We need the foot of a robot arm's floor stand, 400 a year. It spreads the stand's load over a concrete floor and holds it down.

A frame of box tube is welded on top, 320 × 410 mm over its outside and centred on the plate. On each long side two ribs, 8 mm thick, stand on the plate 100 mm either side of the middle and reach 55 mm out from the tube. The site fixes machines with M12 wedge anchors, whose washers are 24 mm across; a socket must get onto the nuts.

The arm can tip the stand with 1000 N m in any direction. The floor bay is 500 × 650 mm. The hall is dry, and the stand is painted after welding.

The job is a flat plate with holes, so I cut it by laser from S235, which welds readily to the tube frame, and drill the anchor holes.

The plate is 450 × 570 mm, inside the bay on all sides. Six 13.5 mm holes lie at ±198 mm across and at 0 and ±255 mm along. That puts the side anchors 38 mm out from the tube and at least 96 mm from the ribs' faces, so a socket fits.

Tipping over the short way loads a whole row most: 1000 / 0.396 = 2.5 kN on three anchors, or 840 N each, before the stand's weight helps. Bent over the 38 mm to the tube, the 20 mm plate sees about 96,000 / (570 × 20² / 6) = 2.5 MPa. Strength alone would allow less. The thickness gives stiffness and puts 40 kg at floor level. The corners have a 10 mm radius.

The part in build123d (millimetres):

```python
"""Floor plate."""

import math
from collections import namedtuple
from build123d import *

X, Y, Z = Vector(1, 0, 0), Vector(0, 1, 0), Vector(0, 0, 1)
STOCK = 2
BLEND = 3
PITCH = {3: 0.5, 4: 0.7, 5: 0.8, 6: 1, 8: 1.25, 10: 1.5, 12: 1.75}
CLEAR = {3: 3.4, 4: 4.5, 5: 5.5, 6: 6.6, 8: 9, 12: 13.5}
LEAD_IN = 0.5
REAM_ROOM = 1
Flat = namedtuple("Flat", "way low high plane", defaults=[Plane.XY])  # all between two corners is milled away
Seat = namedtuple("Seat", "way at d depth fit root", defaults=[False, 0])  # a round recess or bore; a fit has a lead-in; root: the radius at its floor
Back = namedtuple("Back", "way at d bore")  # a face on the far side of a wall, cut through its bore
Collar = namedtuple("Collar", "way at neck d depth")  # a ring milled away round a neck that stays
Groove = namedtuple("Groove", "way path wide depth")  # along a line between two points, or an arc through three
Holes = namedtuple("Holes", "way points d depth kind under", defaults=["drill", 0])


def facing(at, way):
    return Plane(origin=Vector(at), x_dir=Y if abs(way.X) > 0.99 else X - way * way.X, z_dir=way)


def polar(length, degrees):
    return Vector(length * math.cos(math.radians(degrees)), length * math.sin(math.radians(degrees)))


def tangent(a, b):
    """The angle of the outward normal of the line that runs from one circle (u, v, radius) of an outline to the next."""
    run = Vector(b[:2]) - Vector(a[:2])
    return math.degrees(math.atan2(run.Y, run.X) - math.acos((a[2] - b[2]) / run.length))


PLATE = 20
FLOOR_X, FLOOR_Y = 450, 570
ANCHORS = [(sx * 198, y) for sx in (-1, 1) for y in (-255, 0, 255)]


def outline(circles, inset=0.0):
    """A closed run of arcs and tangents round the circles, drawn in by inset."""
    normals = [tangent(a, b) for a, b in zip(circles, circles[1:] + circles[:1])]
    circles = [(Vector(u, v), r - inset) for u, v, r in circles]
    edges = []
    for k, (centre, r) in enumerate(circles):
        come, go, (onward, ro) = normals[k - 1], normals[k], circles[(k + 1) % len(circles)]
        sweep = (go - come) % 360 - 360 * (r < 0)
        edges.append(Edge.make_three_point_arc(*(centre + polar(r, t) for t in (come, come + sweep / 2, go))))
        edges.append(Edge.make_line(centre + polar(r, go), onward + polar(ro, go)))
    return Wire(edges)


def oblong(u, v, wide, high, r):
    return [(u + su * (wide / 2 - r), v + sv * (high / 2 - r), r) for su, sv in ((1, 1), (-1, 1), (-1, -1), (1, -1))]


def slot(points, wide):
    """Along a line between two points, or an arc through three."""
    with BuildSketch(mode=Mode.PRIVATE) as sketch:
        if len(points) == 2:
            SlotCenterPoint((points[0] + points[1]) / 2, points[1], wide)
        else:
            SlotArc(Edge.make_three_point_arc(*points), wide)
    return sketch.face()


def rod(at, way, d, long, draft=0.0):
    shrink = long * math.tan(math.radians(draft))
    return Solid.make_cone(d / 2, d / 2 - shrink, long, facing(at, way)) if draft else Solid.make_cylinder(d / 2, long, facing(at, way))


def block(low, high):
    return Solid.make_box(*(Vector(high) - Vector(low)), Plane(origin=low))


def removed(cut):
    """The metal that a machined feature takes away."""
    if isinstance(cut, Flat):
        return [block(cut.low, cut.high).moved(cut.plane.location)]
    if isinstance(cut, Back):
        return [rod(cut.at, -cut.way, cut.d, 2 * STOCK)]
    if isinstance(cut, Collar):
        return [spun([(cut.neck / 2, 0), (cut.neck / 2, -cut.depth), (cut.d / 2, -cut.depth), (cut.d / 2, 0)]).moved(facing(cut.at, cut.way).location)]
    if isinstance(cut, Groove):
        top = facing(cut.path[0], cut.way)
        return [Solid.extrude(top * slot([top.to_local_coords(p) for p in cut.path], cut.wide), -cut.way * cut.depth)]
    if isinstance(cut, Seat):
        r = cut.d / 2
        mouth = [(r, -LEAD_IN), (r + LEAD_IN, 0)] if cut.fit else [(r, 0)]
        recess = spun([(0, 0), (0, -cut.depth), (r, -cut.depth), *mouth])
        return [(rounded(recess, -Z, cut.root) if cut.root else recess).moved(facing(cut.at, cut.way).location)]
    r = (cut.d - cut.under) / 2
    if cut.kind in ("tap", "ream"):
        core, deep = (r - PITCH[cut.d] / 2, drilled_depth(cut)) if cut.kind == "tap" else (cut.d / 2 - 0.1, cut.depth + REAM_ROOM)
        shape = spun([(0, 0), (0, -deep - core * math.tan(math.radians(20))), (core, -deep), (core, -cut.depth), (r, -cut.depth), (r, 0)])
    else:
        shape = spun([(0, 0), (0, -cut.depth - r * math.tan(math.radians(31)) * (cut.kind == "bottom")), (r, -cut.depth), (r, 0)])
    return [shape.moved(facing(p, cut.way).location) for p in cut.points]


def drilled_depth(holes):
    return holes.depth + 3 * PITCH[holes.d]


def chamfered(profile):
    """A half section (r, z); a third number breaks that corner."""
    points = []
    for before, here, after in zip(profile[-1:] + profile[:-1], profile, profile[1:] + profile[:1]):
        corner = Vector(here[:2])
        ends = [corner + (Vector(p[:2]) - corner).normalized() * here[2] for p in (before, after)] if len(here) > 2 else [corner]
        points += [(p.X, p.Y) for p in ends]
    return points


def spun(profile):
    return Solid.revolve(Face(Wire.make_polygon([(r, 0, z) for r, z in chamfered(profile)])), 360, Axis.Z)


def rounded(core, way, r=BLEND):
    """A core, rounded off at its far end along way."""
    return core.fillet(r, core.faces().sort_by(Axis((0, 0, 0), way))[-1].edges())


Plate = namedtuple("Plate", "face t cuts tabs", defaults=[(), ()])


def pierced(circles, holes=(), slots=(), lean=0):
    """An outline with round holes (u, v, d) and slots (u, v, d) that give 2 mm each way."""
    with BuildSketch(mode=Mode.PRIVATE) as sketch:
        add(Face(outline(circles)) if len(circles[0]) == 3 else Face(Wire.make_polygon(circles)))
        for u, v, d in holes:
            with Locations((u, v)):
                Circle(d / 2, mode=Mode.SUBTRACT)
        for u, v, d in slots:
            with Locations((u, v)):
                SlotCenterToCenter(4, d, rotation=lean, mode=Mode.SUBTRACT)
    return sketch.face()


def tab_frame(tab):
    """On the outer face of a tab that is bent up: x along the bend, y up, z outward."""
    out = polar(1, tab.angle)
    return Plane(origin=Vector(tab.at) + out * tab.outer, x_dir=polar(1, tab.angle + 90), z_dir=out)


def tab_face(tab):
    """A tab's straight part in its own frame."""
    with BuildSketch(mode=Mode.PRIVATE) as sketch:
        half = tab.wide / 2
        edge = [(half, tab.outer), *([(half, 2 * tab.outer), (half + tab.wing, 2 * tab.outer)] if tab.wing else []), (half + tab.wing, tab.long)]
        Polygon(*edge, *[(-u, v) for u, v in edge[::-1]], align=None)
        fillet(sketch.vertices().group_by(Axis.Y)[-1], 4)
        for u, v, d in tab.holes:
            with Locations((u, v)):
                Circle(d / 2, mode=Mode.SUBTRACT)
    return sketch.face()


def root(tab):
    ends = [Vector(tab.at) + polar(s * tab.wide / 2, tab.angle + 90) for s in (-1, 1)]
    return [(p.X, p.Y) for p in ends]


def floor_plate():
    return Plate(pierced(oblong(0, 0, FLOOR_X, FLOOR_Y, 10)), PLATE, [Holes(Z, [Vector(x, y, PLATE) for x, y in ANCHORS], CLEAR[12], PLATE)])


sheet = floor_plate()

t = sheet.t
with BuildPart() as piece:
    extrude(sheet.face, t, dir=Z)
    for tab in sheet.tabs:
        a, b = (Vector(p) for p in root(tab))
        revolve(Face(Wire.make_polygon([a, b, b + Z * t, a + Z * t])), Axis(a + Z * tab.outer, a - b), 90)
        extrude(tab_frame(tab) * tab_face(tab), t, dir=-polar(1, tab.angle))
    for cut in sheet.cuts:
        add(removed(cut), mode=Mode.SUBTRACT)

result = piece.part
```
